Where a motor's power lead enters, a plastic cover is screwed onto the flat side of the aluminium housing. The joint must keep out dust and oil mist (IP65).

Positions are from the middle of the cover's 50 mm length, x toward the lead:
- cover outline 24 mm wide for x above 1.5, widening to 26 mm by x = −0.5
- four screws at x = 11.5 and −14, y = ±8.6, each inside a 4.4 mm round stop that holds the cover 0.8 mm off the housing
- plug windows in the housing, with corners of R2.6: 8.6 × 12 mm at x = 3, 7 × 8 mm at x = −18 (along × across)
- an earth lug on the housing at x = −10, its wire turned 40° to one side
- at x = 25 a mouth in the cover for the lead, 10.1 mm wide at its foot and open down to the gasket; the lead's rubber grommet fills it and stands on the gasket

It gets warm, near 95 °C. 50,000 a year.

Oil mist calls for nitrile rubber, and a flat outline is cheapest cut from sheet with a steel-rule die. The stops fix the gap at 0.8 mm, so sheet of 1 mm is squeezed by a fifth however hard the screws are driven.

One opening serves both windows and the earth lug. Holes for the two windows alone would leave a strip of rubber under the lug. The opening is 18 mm wide in the middle, where the lug and its wire need room, and narrows to 8.6 mm round the rear window. Its corners are R2.

The rubber that remains is 3.2 mm wide at the rear end and 3 to 4 mm along the sides of the wide part. It is narrowest outside the two front stops, at 1.2 mm. Toward the lead it must stay solid, since the grommet in the cover's mouth seals against it there. Four holes of 4.4 mm fit round the stops and hold the gasket in place while the cover goes on.

CAD program (CadQuery, mm):

```python
"""Power gasket."""

import cadquery as cq

GASKET_T = 1
STOP_D = 4.4
POWER_HALF = 25
POWER_WIDTHS = (24, 26)
POWER_SCREWS = [(x, y) for x in (11.5, -14) for y in (-8.6, 8.6)]


def both_sides(side):
    """The corners on +y, after their mirror images."""
    return [(x, -y) for x, y in side] + side[::-1]


front, rear = POWER_WIDTHS[0] / 2, POWER_WIDTHS[1] / 2

plan = (
    cq.Workplane("XY")
    .polyline(both_sides([(POWER_HALF, front), (1.5, front), (-0.5, rear), (-POWER_HALF, rear)]))
    .close()
    .extrude(GASKET_T)
)
plan = plan.edges("|Z").filter(lambda e: abs(e.Center().x - 1.5) < 0.1).fillet(1)
plan = plan.edges("|Z").filter(lambda e: e.Center().x < 0 or e.Center().x > 20).fillet(2)

# clears both windows and the earth lug
opening = (
    cq.Workplane("XY")
    .polyline(both_sides([(7.6, 6.4), (4, 9), (-9.5, 9), (-12, 4.3), (-21.8, 4.3)]))
    .close()
    .extrude(GASKET_T)
    .edges("|Z")
    .fillet(2)
)

screws = cq.Workplane("XY").pushPoints(POWER_SCREWS).circle(STOP_D / 2).extrude(GASKET_T)

gasket = plan.cut(opening).cut(screws)

result = gasket
```
